The front of a humanoid's shoulder shows a bare metal bracket and its screws. Cover it, and close the gap toward the chest.

The datum is the point where the shoulder's two axes cross; x points away from the chest, y rearward. The bracket's front face is at y = −52: a disc of 31 mm radius round the datum, with a bar 46 mm high running in to a web at x = −69 to −61. M3 threads are at (26, 0), (4.5, ±25.6) and (−65, ±16) in x and z. A 44 mm hub comes through from the chest along x.

The arm turns behind the cover. Its shell has a flat at y = −39, in a round recess of 51 mm radius. Below the recess the shell is round about the arm's length, with a radius of 55 mm. The arm hangs along z and swings about y, from 10° toward the chest to 130° away from it. The chest's side is at x = −74, and the cover turns past it. A matching cover closes the rear half from y = 0.

It carries no load beyond bumps. Yearly need: 60.

The cover has to clear a turning arm behind it and a chest beside it, so those two gaps set its outline. The rim is at y = −40 with a radius of 50 mm, 1 mm from the arm's flat and from its recess. The inner end stops at x = −71, 3 mm from the chest.

From the rim a dome rises to y = −59, which leaves room for screw heads over the bracket. A tab 52 mm high runs in toward the chest and becomes a sleeve round three sides of the web, 0.3 mm clear of it and open toward the arm. Its end has a 45 mm opening for the hub.

The arm sets the tab's height. With the arm 10° toward the chest, the corner of its shell beside the recess comes up to z = −27, where it would rub on a tab 54 mm high. At 52 mm the tab's lower edge is 1 mm above that corner, which slants and passes it at just over 0.5 mm. The rear cover's tab has to match, so I ask its designer to bring that down from 54 to 52 mm too.

With a dome, a tab and a sleeve in one thin piece, and no mould to pay for, I have it sintered in nylon and painted. The wall is 2.2 mm, but 1.9 mm on the dome's slope and 1.7 mm at the sleeve's end. Five pillars inside stand on the bracket's face, so the M3 screws pull on solid nylon and not on the skin. The tab's face is only 4 mm over the bracket, and a cap head on its 1.5 mm seat takes 4.5 mm, so the two there would stand 0.5 mm proud. For those two I take button heads, which are 1.65 mm high and end 0.85 mm below the face.

The model, in FreeCAD:

```python
"""Shoulder front cap."""

import math
import FreeCAD as App
import Part
from FreeCAD import Vector

RIGHT, LEFT = -1, 1
CLEAR = {2: 2.4, 2.5: 2.9, 3: 3.4, 4: 4.5, 5: 5.5, 6: 6.6}  # ISO 273 clearance holes
SINK = {2.5: 5, 3: 6, 4: 8, 5: 9.5, 6: 11}  # counterbores for ISO 4762 heads
SEAM = 0.3


class LARGE:
    hub = 22


class SHOULDER_CAP:
    r = 50
    inner = 40
    flat = 25
    outer = 59
    tab = 26
    tab_end = -71
    screws = 26
    angles = (0, 80, -80)
    tab_screws = ((-65, -16), (-65, 16))


class SHOULDER_BRACKET:
    web = (-69, -61)
    half = 23
    reach = 52
    disc = 31
    hollow = 11
    hollow_at = -26


FRONT = Vector(0, -1, 0)


def polar(r, angles, centre=(0, 0)):
    return [(centre[0] + r * math.cos(math.radians(a)), centre[1] + r * math.sin(math.radians(a))) for a in angles]


def outline(corners, y):
    """A face through corners (x, z) at the level y."""
    points = [Vector(x, y, z) for x, z in corners]
    return Part.Face(Part.makePolygon(points + points[:1]))


def belted(circles):
    """A face in (x, z) that runs anticlockwise round circles (u, v, radius); a negative radius is a hollow."""
    pairs = list(zip(circles, circles[1:] + circles[:1]))
    normals = [math.degrees(math.atan2(b[1] - a[1], b[0] - a[0]) - math.acos((a[2] - b[2]) / math.dist(a[:2], b[:2]))) for a, b in pairs]
    edges = []
    for (a, b), before, after in zip(pairs, normals[-1:] + normals, normals):
        turn = (after - before) % 360 if a[2] > 0 else -((before - after) % 360)
        if a[2]:
            arc = [Vector(u, 0, v) for u, v in polar(a[2], (before, before + turn / 2, after), a)]
            edges.append(Part.Arc(*arc).toShape())
        line = [Vector(u, 0, v) for u, v in polar(a[2], [after], a) + polar(b[2], [after], b)]
        edges.append(Part.LineSegment(*line).toShape())
    return Part.Face(Part.Wire(edges))


def block(x, y, z):
    """A box between the bounds x, y and z."""
    return Part.makeBox(x[1] - x[0], y[1] - y[0], z[1] - z[0], Vector(x[0], y[0], z[0]))


def bosses(places, d, height):
    """Cylinders that rise from their places to the front."""
    return [Part.makeCylinder(d / 2, height, place, FRONT) for place in places]


def pillars(places, d, within, height=150):
    """Bosses that rise from their places to the wall of a shell."""
    return [rod.common(within) for rod in bosses(places, d, height)]


def screw_seats(places, size, floor):
    """Screw holes, and the way for each screw and its driver, outward from the seat of its head."""
    seats = [place + FRONT * floor for place in places]
    return bosses(places, CLEAR[size], floor) + bosses(seats, SINK[size] + 0.2, 150)


CAP_SCREWS = polar(SHOULDER_CAP.screws, SHOULDER_CAP.angles)


def keyhole(grown):
    """The shoulder bracket's front leg: a bar that runs into a disc."""
    b = SHOULDER_BRACKET
    hollows = [(b.hollow_at, s * (b.half + b.hollow), grown - b.hollow) for s in (RIGHT, LEFT)]
    return belted([(b.web[0], -b.half - grown, 0), hollows[0], (0, 0, b.disc + grown), hollows[1], (b.web[0], b.half + grown, 0)])


def shoulder_cap_body(wall):
    """A dome about y, in front of the arm, with the tab that runs in to the chest."""
    c = SHOULDER_CAP
    rim = [Vector(0, -c.inner, 0), Vector(c.r - wall, -c.inner, 0)]
    top = [Vector(c.flat, wall - c.outer, 0), Vector(0, wall - c.outer, 0)]
    dome = Part.BSplineCurve()
    dome.interpolate(Points=[rim[1], top[0]], Tangents=[Vector(-0.25, -1, 0), Vector(-1, -0.3, 0)], TangentFlags=[True, True])
    profile = Part.Wire([
        Part.makeLine(rim[0], rim[1]),
        dome.toShape(),
        Part.makeLine(top[0], top[1]),
        Part.makeLine(top[1], rim[0]),
    ])
    body = Part.Face(profile).revolve(Vector(0, 0, 0), Vector(0, 1, 0), 360)

    tab = block((c.tab_end + wall, wall - c.flat), (wall + 3 - c.outer, -c.inner), (wall - c.tab, c.tab - wall))
    corners = [e for e in tab.Edges if e.BoundBox.XLength > 1 and e.CenterOfMass.y < -c.inner - 1]
    tab = tab.makeFillet(5 - wall, corners)
    return body.fuse(tab).removeSplitter()


screws = CAP_SCREWS + list(SHOULDER_CAP.tab_screws)  # the tab's two have button heads, for its face is low

c, b = SHOULDER_CAP, SHOULDER_BRACKET
feet = [Vector(x, -b.reach, z) for x, z in screws]

cap = shoulder_cap_body(0).cut(shoulder_cap_body(2.2))
web = outline([(c.tab_end, -c.tab), (b.web[1] - 1.5, -c.tab), (b.web[1] + 3, 0), (b.web[1] - 1.5, c.tab), (c.tab_end, c.tab)], -SEAM / 2)
cap = cap.fuse(web.extrude(FRONT * (c.inner - SEAM / 2))).removeSplitter()
cap = cap.cut(block((b.web[0] - SEAM, 0), (-b.reach - SEAM, 0), (-b.half - SEAM, b.half + SEAM)))
cap = cap.cut(keyhole(SEAM).extrude(FRONT * (b.reach + SEAM)))
cap = cap.cut(Part.makeCylinder(LARGE.hub + 0.5, 5, Vector(c.tab_end, 0, 0), Vector(1, 0, 0)))
cap = cap.multiFuse(pillars(feet, 8, shoulder_cap_body(1))).removeSplitter()
for hole in screw_seats(feet, 3, 1.5):
    cap = cap.cut(hole)

result = cap.removeSplitter()
Part.show(result)
```
